- Job: back and sides of the compartment behind an autoclave's front door. It keeps hands and splashes away from mains wiring and a hot vessel.
- Datum: cabinet centre at floor level; x right, y rear, z up.
- Corner posts: inner faces at x ±188, 4.2 mm screws at y −288, z 110 and 690.
- Cabinet floor at z 82.5, with M4 screws at (±120, −186). Deck underside at z 834 ahead of y −238.5, and at z 878.5 behind that. The vessel's hot rim reaches forward to y −209, with its underside at z 854.5.
- Behind: vessel insulation from y −183. In front: the door's flanges reach back to y −302. A bottle 80 mm deep stands between.
- It carries M20 fittings at (x −115, z 200) and (−75, 330), and M10 units at (65, 150) and (140, 540). A 6 mm pipe passes at (125, 785). The bottle's tray is spot-welded to the front of the back, and an M4 earth stud is welded to its rear face at (20, 130).
- Door latch on the right side: 4.2 mm screws at y −262, z 596 and 620.
- Loads: 25 N hose pull, 1 N m at a valve, 12 N at the latch.
- Yearly need: 400.

One folded U does all three sides, with no joint for splashes to find. I use 1.5 mm DC01, powder coated: the loads are small, and the screws of the latch can cut their own thread in it. The earth stud is masked from the powder, because the wall stands next to mains wiring.

The back stands at y −200. That leaves 15 mm to the insulation behind and about 100 mm to the door's flanges, enough for the bottle. The sides lie on the posts and end at y −296, 6 mm short of the door's flanges.

At the bottom a foot 340 mm wide and 22 mm deep turns rearward onto the floor for the two M4 screws. It is narrower than the back, and the sides start 16 mm above the floor, so foot and sides fold from one blank without meeting. The top ends at z 832, 2 mm under the deck's front ledge. But that ledge ends at y −238.5, so a plain top edge would leave a slot 38.5 mm wide in front of the back, and a hand or a splash could reach the hot rim 22.5 mm above it. So the top of the back turns forward in a flange 45 mm deep and 368 mm wide, which fits between the sides and laps 6.5 mm under the ledge. A notch 1.5 mm wide at each end of its bend parts it from the sides' bends, so it folds from the same blank. Fittings sit in 20.4 and 10.3 mm round holes, cut with the outline; the gauge's pipe passes through another of 10.3 mm.

CAD program (build123d, mm):

```python
"""Bay wall."""

from build123d import *

FRONT = -320
BASE_T = 2.5
BAY_T = 1.5
BASE_Z = 80
LEDGE_Z = 834
DECK_Z = 880
FLOOR_Z = BASE_Z + BASE_T
OPENING = 188
STEP_Y, BAY_Y = -240, -200
DOOR_DEEP = 18
GAUGE_X = 125
GAUGE_Z = 785
PAD_Z = 608
CLEAR, PILOT = 4.8, 3.3  # holes for the 4.2 sheet screws
VY = 25
SWING = 21
LEVER_T = 5
LEVER_W = 40
DROP_R = 281
LOCK_R = DROP_R + LEVER_T / 2
LOCK_Z = 863
RECESS = 184
BOTTLE_X = 65
SWITCH_OUT = 10.5  # a plunger, pressed half way, stands so far before its panel
DRAIN_X = -115
DRAIN_Z = 200
ELBOW_X = -75
ELBOW_Z = 330
X, Y, Z, SIDES, CUT = Vector(1, 0, 0), Vector(0, 1, 0), Vector(0, 0, 1), (-1, 1), Mode.SUBTRACT


def on(way, *points):
    """Places on a face, with z pointing out of it along way."""
    return [Plane(p, x_dir=Y if abs(way.X) > 0.9 else X, z_dir=way).location for p in points]


def spot(place, *point):
    return (place * Pos(*point)).position


AXIS = Pos(0, VY, 0)
LEVER = AXIS * Rot(0, 0, -SWING / 2)
GAUGE, DRAIN, ELBOW, SOLENOID = on(-Y, (GAUGE_X, FRONT, GAUGE_Z), (DRAIN_X, BAY_Y, DRAIN_Z), (ELBOW_X, BAY_Y, ELBOW_Z), (spot(LEVER, 0, -LOCK_R, 0).X, STEP_Y, LOCK_Z))
LEVER_EDGE = spot(LEVER, -LEVER_W / 2, -LOCK_R, LOCK_Z - 4)
SWITCHES = on(Z, (RECESS + 2.5, -195, DECK_Z)) + on(X, LEVER_EDGE - X * SWITCH_OUT) + on(-Y, (BOTTLE_X, BAY_Y, 150))
LATCH = on(-X, (OPENING - BAY_T, FRONT + DOOR_DEEP, PAD_Z))[0]
CUTOUT = on(-Y, (140, BAY_Y, 540))[0]
BAY_SCREWS = {s: on(X * -s, *[(s * (OPENING - BAY_T), -288, z) for z in (110, 690)]) for s in SIDES}
FOOT_SCREWS = on(Z, *[(s * 120, BAY_Y + 14, FLOOR_Z + BAY_T) for s in SIDES])
LATCH_SCREWS = [LATCH * Pos(40, s * 12, 2.5) for s in SIDES]


def holes(d, places, deep=6):
    add([place * Solid.make_cylinder(d / 2, deep, Plane((0, 0, -deep))) for place in places], mode=CUT)


def folded(along, start, end, t, *path, radii=None):
    """A strip of sheet from start to end along X or Y. One face follows the path; the metal lies to its left."""
    face = [Vector(p) for p in path]
    left = [Z.cross(b - a).normalized() for a, b in zip(face, face[1:])]
    back = [p + (a + b) * t / (1 + a.dot(b)) for p, a, b in zip(face, left[:1] + left, left + left[-1:])]
    with BuildSketch(Plane.YZ.offset(start) if along == X else Plane.XZ.offset(-start)) as section:
        Polygon(*face, *back[::-1], align=None)
        for k, r in enumerate(radii or [t] * (len(path) - 2), 1):
            inside, outside = (back[k], face[k]) if left[k - 1].cross(left[k]).Z > 0 else (face[k], back[k])
            fillet(section.vertices().sort_by_distance(inside)[0], r)
            fillet(section.vertices().sort_by_distance(outside)[0], r + t)
    extrude(section.sketch, end - start, dir=along)


with BuildPart() as part:
    with BuildSketch(Plane.XY.offset(FLOOR_Z + 16)):  # the sides start 16 above the floor, clear of the foot's bend
        with Locations((0, BAY_Y - 100)):
            RectangleRounded(2 * OPENING, 200 + 2 * BAY_T, 2 * BAY_T)
            RectangleRounded(2 * (OPENING - BAY_T), 200, BAY_T, mode=CUT)
        with Locations((0, -296)):
            Rectangle(500, 200, align=(Align.CENTER, Align.MAX), mode=CUT)
    extrude(amount=LEDGE_Z - FLOOR_Z - 18)
    with Locations((0, BAY_Y, LEDGE_Z - 2)):  # room for the top flange's bend, with a notch 1.5 wide at each end
        Box(371, 10, 12, mode=CUT)
    folded(X, -184, 184, BAY_T, (BAY_Y + BAY_T, LEDGE_Z - 12), (BAY_Y + BAY_T, LEDGE_Z - 2), (BAY_Y - 45, LEDGE_Z - 2))  # laps under the deck's ledge, to keep hands off the hot rim
    folded(X, -170, 170, BAY_T, (BAY_Y, 100), (BAY_Y, FLOOR_Z), (BAY_Y + 22, FLOOR_Z))
    holes(CLEAR, BAY_SCREWS[-1] + BAY_SCREWS[1] + FOOT_SCREWS)
    holes(PILOT, LATCH_SCREWS)
    holes(20.4, [DRAIN, ELBOW])
    holes(10.3, [SWITCHES[2], CUTOUT] + on(-Y, (GAUGE_X, BAY_Y, GAUGE_Z)))

result = part.part
```
